- Main beam of a suction gripper, nominally 130 x 600 mm and at most 60 mm high. It carries 518 N from its cups to the robot, and all the air between its two end caps.
- Datum: middle of the underside; y across, z up.
- Underside: 29 G1/8 cup nipples with 9 x 2 O-rings, at 57.5 mm pitch. Rows of 10, 9 and 10 at y = -42, 0 and 42, each centred.
- Top and sides: M8 slot nuts, 18 x 14 x 5.5 mm, tightened to 10 N m anywhere along y = ±44 and z = 20.
- Ends: M5 cap screws at y = ±60, z = 5 and 39.5, reaching 9 mm in.
- Supply end: an ejector slides in, centred at z = 35. Its rear block, 61.7 x 30.7 mm with an O-ring, stands 75 to 89 mm deep and parts vacuum from exhaust.
- A pocket in the supply cap, 58 mm wide and from z = 8 to 26, leads the cups' air up to the ejector's front.
- Exhaust leaves through the supply cap at y = ±43, z = 31, past foam silencers. The far cap is closed.
- 600 a year.

The body needs long closed ducts and slots of constant section, and 600 a year repay a die, so it is extruded in 6063-T6 and sawn to 600 mm.

- A vacuum chamber, 104 mm wide, lies over the floor. The floor is 3 mm thick, and 8 mm along the three rows for the G1/8 threads. A 14 mm counterbore, 1.5 mm deep, squeezes each O-ring by a quarter.
- The ejector duct is 61 x 30 mm. The supply end is milled out to 62 x 31 mm for 91 mm, since the O-ring needs a truer seat than an extruded wall. A 30° lead-in takes the ring.
- At the far end a cutter opens the webs beside the duct, so exhaust returns through two 18 x 22 mm side ducts.
- T-slots 15 mm wide inside take the nuts. Their lips bear 94 MPa at 10 N m.
- The four screw holes run through the profile and are tapped 12 mm deep at each end.

The part in build123d (millimetres):

```python
"""Body."""

import math
from build123d import *

G8 = 9.73
SEAL_LEAD_ANGLE = 30
LENGTH, WIDTH, HEIGHT = 600, 130, 54
SHOULDER_R, FOOT_R = 12, 0.5
TOP_SLOT_Y, SIDE_SLOT_Z = 44, 20
SLOT_MOUTH, SLOT_LIP, SLOT_WIDTH, SLOT_DEPTH, SLOT_R = 8.5, 2.5, 15, 9, 0.5  # takes M8 slot nuts 18 x 14 x 5.5
SLOT_REBATE_WIDTH, SLOT_REBATE_DEPTH = 11.5, 0.4
SLOT_LEAD = 1  # leads a nut from the cap's notch into the slot
CAP_SCREW_Y, CAP_SCREW_LOW_Z, CAP_SCREW_HIGH_Z = 60, 5, 39.5
CAP_SCREW_D, CAP_SCREW_CORE, CAP_SCREW_THREAD = 5, 4.2, 12
CAP_SCREWS = [(s * CAP_SCREW_Y, z) for z in (CAP_SCREW_LOW_Z, CAP_SCREW_HIGH_Z) for s in (-1, 1)]
WALL, FLOOR, WEB, ROOF = 2.5, 3, 3, 4
CHAMBER_WIDTH, CHAMBER_TOP, CHAMBER_R = 104, 17, 1.5
RIB_WIDTH, RIB_TOP = 16, 8
DUCT_WIDTH, DUCT_R = 61, 10
DUCT_BOTTOM = CHAMBER_TOP + WEB
DUCT_HEIGHT = HEIGHT - ROOF - DUCT_BOTTOM
DUCT_Z = DUCT_BOTTOM + DUCT_HEIGHT / 2
RETURN_WIDTH, RETURN_HEIGHT, RETURN_R = 18, 22, 4
RETURN_Y, RETURN_Z = (CHAMBER_WIDTH - RETURN_WIDTH) / 2, DUCT_BOTTOM + RETURN_HEIGHT / 2
SHOULDER_VOID_Y, SHOULDER_VOID_Z, SCREW_CHANNEL_SLIT = 54, 44, 2.2
DUCT_SEAT_STOCK, DUCT_SEAT_DEPTH, DUCT_LEAD = 0.5, 91, 1.1
CROSSOVER_D, CROSSOVER_DEPTH, CROSSOVER_HEIGHT = 38, 13, 18  # lets the exhaust into the return ducts
CROSSOVER_X, CROSSOVER_Y = LENGTH / 2 + CROSSOVER_D / 2 - CROSSOVER_DEPTH, (DUCT_WIDTH / 2 + RETURN_Y - RETURN_WIDTH / 2) / 2
CUP_PITCH, ROW_PITCH, OUTER_CUPS, MIDDLE_CUPS = 57.5, 42, 10, 9
ROWS = [(-ROW_PITCH, OUTER_CUPS), (0, MIDDLE_CUPS), (ROW_PITCH, OUTER_CUPS)]
CUPS = [((i - (count - 1) / 2) * CUP_PITCH, y) for y, count in ROWS for i in range(count)]
NIPPLE_RING_GLAND = 1.5
NIPPLE_RING_SEAT_D = 14
UP = (Align.CENTER, Align.CENTER, Align.MIN)


def seal_lead_length(size):
    return size / math.tan(math.radians(SEAL_LEAD_ANGLE))


def rounded(corners):
    """A face from corners (x, y) or (x, y, radius)."""
    with BuildSketch() as outline:
        with BuildLine():
            FilletPolyline([c[:2] for c in corners], radius=[c[2] if len(c) > 2 else 0 for c in corners], close=True)
        make_face()
    return outline.sketch


def symmetric(right):
    """All corners of an outline, from those on its right side."""
    return [*right, *((-c[0], *c[1:]) for c in reversed(right))]


def slot_corners(mouth, width, depth, lip, r, rebate=False):
    """A T-slot from one lip round to the other, as (across, into the metal, radius)."""
    edge = [(SLOT_REBATE_WIDTH / 2, 0, 0), (SLOT_REBATE_WIDTH / 2 - SLOT_REBATE_DEPTH, SLOT_REBATE_DEPTH, 0), (mouth / 2, SLOT_REBATE_DEPTH, r)] if rebate else [(mouth / 2, 0, 0)]
    return symmetric([*edge, (mouth / 2, lip, r if rebate else 0), (width / 2, lip, r), (width / 2, depth, r)])


def bar_corners(top=(), side=(), foot=FOOT_R):
    """The bar's outline in y and z, anticlockwise, with the slots given."""
    return symmetric([
        (WIDTH / 2, 0, foot),
        *((WIDTH / 2 - deep, SIDE_SLOT_Z - across, r) for across, deep, r in side),
        (WIDTH / 2, HEIGHT, SHOULDER_R),
        *((TOP_SLOT_Y + across, HEIGHT - deep, r) for across, deep, r in top),
    ])


BODY_SLOT = slot_corners(SLOT_MOUTH, SLOT_WIDTH, SLOT_DEPTH, SLOT_LIP, SLOT_R, rebate=True)


def chamber_corners():
    """The vacuum chamber, with a thick rib for the threads of each row of nipples."""
    middle, outer = RIB_WIDTH / 2, ROW_PITCH - RIB_WIDTH / 2
    right = [(middle, RIB_TOP), (middle, FLOOR), (outer, FLOOR), (outer, RIB_TOP), (CHAMBER_WIDTH / 2, RIB_TOP), (CHAMBER_WIDTH / 2, CHAMBER_TOP)]
    return symmetric([(y, z, CHAMBER_R) for y, z in right])


def seat_corners(inset=0):
    """The ejector's seat in the duct, about the duct's middle."""
    grow = DUCT_SEAT_STOCK - inset
    return symmetric([(DUCT_WIDTH / 2 + grow, s * (DUCT_HEIGHT / 2 + grow), DUCT_R + grow) for s in (-1, 1)])


SLOT_ROOM, SLOT_MIDDLE = SLOT_DEPTH - SLOT_LIP, (SLOT_DEPTH + SLOT_LIP) / 2
SLOT_ROOMS = [room for s in (-1, 1) for room in ((s * TOP_SLOT_Y, HEIGHT - SLOT_MIDDLE, SLOT_WIDTH, SLOT_ROOM), (s * (WIDTH / 2 - SLOT_MIDDLE), SIDE_SLOT_Z, SLOT_ROOM, SLOT_WIDTH))]


def body_section():
    with BuildSketch() as shoulder:
        with Locations((WIDTH / 2 - SHOULDER_R, HEIGHT - SHOULDER_R)):
            Circle(SHOULDER_R - WALL)
        with Locations((SHOULDER_VOID_Y, SHOULDER_VOID_Z)):
            Rectangle(SHOULDER_R, SHOULDER_R, align=Align.MIN, mode=Mode.INTERSECT)
        fillet(shoulder.vertices(), SLOT_R)
        with Locations((CAP_SCREW_Y, CAP_SCREW_HIGH_Z)):
            Rectangle(SCREW_CHANNEL_SLIT, SHOULDER_VOID_Z - CAP_SCREW_HIGH_Z + 1, align=(Align.CENTER, Align.MIN))
        mirror(about=Plane.YZ)
    with BuildSketch() as section:
        add(rounded(bar_corners(BODY_SLOT, BODY_SLOT)))
        add(rounded(chamber_corners()), mode=Mode.SUBTRACT)
        with Locations((0, DUCT_Z)):
            RectangleRounded(DUCT_WIDTH, DUCT_HEIGHT, DUCT_R, mode=Mode.SUBTRACT)
        with Locations((RETURN_Y, RETURN_Z), (-RETURN_Y, RETURN_Z)):
            RectangleRounded(RETURN_WIDTH, RETURN_HEIGHT, RETURN_R, mode=Mode.SUBTRACT)
        add(shoulder.sketch, mode=Mode.SUBTRACT)
        with Locations(*CAP_SCREWS):
            Circle(CAP_SCREW_CORE / 2, mode=Mode.SUBTRACT)
    return section.sketch


with BuildPart() as body:
    extrude(Plane.YZ.offset(-LENGTH / 2) * body_section(), LENGTH, dir=(1, 0, 0))
    with Locations(*CUPS):
        Cylinder(G8 / 2, RIB_TOP, align=UP, mode=Mode.SUBTRACT)
        Cylinder(NIPPLE_RING_SEAT_D / 2, NIPPLE_RING_GLAND, align=UP, mode=Mode.SUBTRACT)
    with Locations(*((s * (LENGTH - CAP_SCREW_THREAD) / 2, y, z) for s in (-1, 1) for y, z in CAP_SCREWS)):
        Cylinder(CAP_SCREW_D / 2, CAP_SCREW_THREAD, rotation=(0, 90, 0), mode=Mode.SUBTRACT)
    with Locations((CROSSOVER_X, CROSSOVER_Y, RETURN_Z), (CROSSOVER_X, -CROSSOVER_Y, RETURN_Z)):
        Cylinder(CROSSOVER_D / 2, CROSSOVER_HEIGHT, mode=Mode.SUBTRACT)
    for grow, depth, taper in ((0, DUCT_SEAT_DEPTH, 0), (DUCT_LEAD, 2 * seal_lead_length(DUCT_LEAD), SEAL_LEAD_ANGLE)):
        with BuildSketch(Plane.YZ.offset(-LENGTH / 2)):  # the ejector's seat, and its lead-in
            with Locations((0, DUCT_Z)):
                add(rounded(seat_corners(-grow)))
        extrude(amount=depth, dir=(1, 0, 0), taper=taper, mode=Mode.SUBTRACT)
    for way in (-1, 1):
        with BuildSketch(Plane.YZ.offset(way * LENGTH / 2)):  # the lead-ins of the slots
            for y, z, width, height in SLOT_ROOMS:
                with Locations((y, z)):
                    RectangleRounded(width + 2 * SLOT_LEAD, height + 2 * SLOT_LEAD, SLOT_R + SLOT_LEAD)
        extrude(amount=-way * (SLOT_LEAD + SLOT_R / 2), taper=45, mode=Mode.SUBTRACT)

result = body.part
```
